Through this part a small vacuum lock is pumped down and refilled, by way of a three-way hand valve that hangs below and in front of it. Measured from the axis of the lock's level barrel, which is 156 across outside, the gas passes a hole of 8 at the very bottom of the barrel, and the valve's port lies 114 below the axis, facing rearward, with its mouth 33 in front and a socket for tube 10 that is 10 deep behind a nut 12 long; the valve is pushed on from the front after the barrel has been painted. A bracket plate, 90 to 92 below the axis, ends 10 in front of it, the pressure inside falls to 0.1 mbar, and 60 are needed a year.

The port looks rearward and the hole looks down, so one right-angle bend joins them without a fitting that could leak. The valve's socket asks for tube 10. With a wall of 1 its bore is 8, the same as the hole in the barrel.

The bend has a radius of 20. That leaves 23 of straight tube at the valve: 10 in the socket and 13 outside, along which the nut can slide back. The upright leg keeps 16 straight below the barrel and passes the bracket's edge with 5 to spare.

The upper end is cut square. Across a tube of 10 the barrel's round falls away by only 0.16, which the weld fills, so no saddle has to be shaped. One bar from outside gives 0.1 MPa x 5 / 1 = 0.5 MPa in the wall. 304 welds to the barrel and is passivated, since nothing painted may face the vacuum.

The model, in OpenSCAD:

```openscad
// Chamber tube.

$fn = 96;
eps = 0.01;

MINI_Y = -340;
MINI_Z = 172;
MINI_BORE = 150;
MINI_T = 3;
MINI_R = MINI_BORE / 2 + MINI_T;
MINI_VALVE = [1085, -405, 58];
BEND_R = 20;
SMALL_WALL = 1;
TAP_REACH = 32;   // a small valve's middle to its mouths
TAP_SOCKET = 10;  // depth of the tube in them
TAP_IN = TAP_REACH - TAP_SOCKET;

d = 10;
run = MINI_Y - MINI_VALVE[1] - TAP_IN;   // start to corner, along y
rise = MINI_Z - MINI_R - MINI_VALVE[2];  // corner to end, along z

module bent_rod(d, over = 0) {
    rotate([90, 0, 90]) {
        translate([-over, 0, 0])
            rotate([0, 90, 0])
                cylinder(d = d, h = run - BEND_R + over + eps);
        translate([run - BEND_R, BEND_R, 0])
            rotate([0, 0, -90])
                rotate_extrude(angle = 90)
                    translate([BEND_R, 0])
                        circle(d = d);
        translate([run, BEND_R - eps, 0])
            rotate([-90, 0, 0])
                cylinder(d = d, h = rise - BEND_R + over + eps);
    }
}

// Tube bent through a corner, with its start at the origin.
module bent_tube(d, bore) {
    difference() {
        bent_rod(d);
        bent_rod(bore, over = 1);
    }
}

bent_tube(d, d - 2 * SMALL_WALL);
```
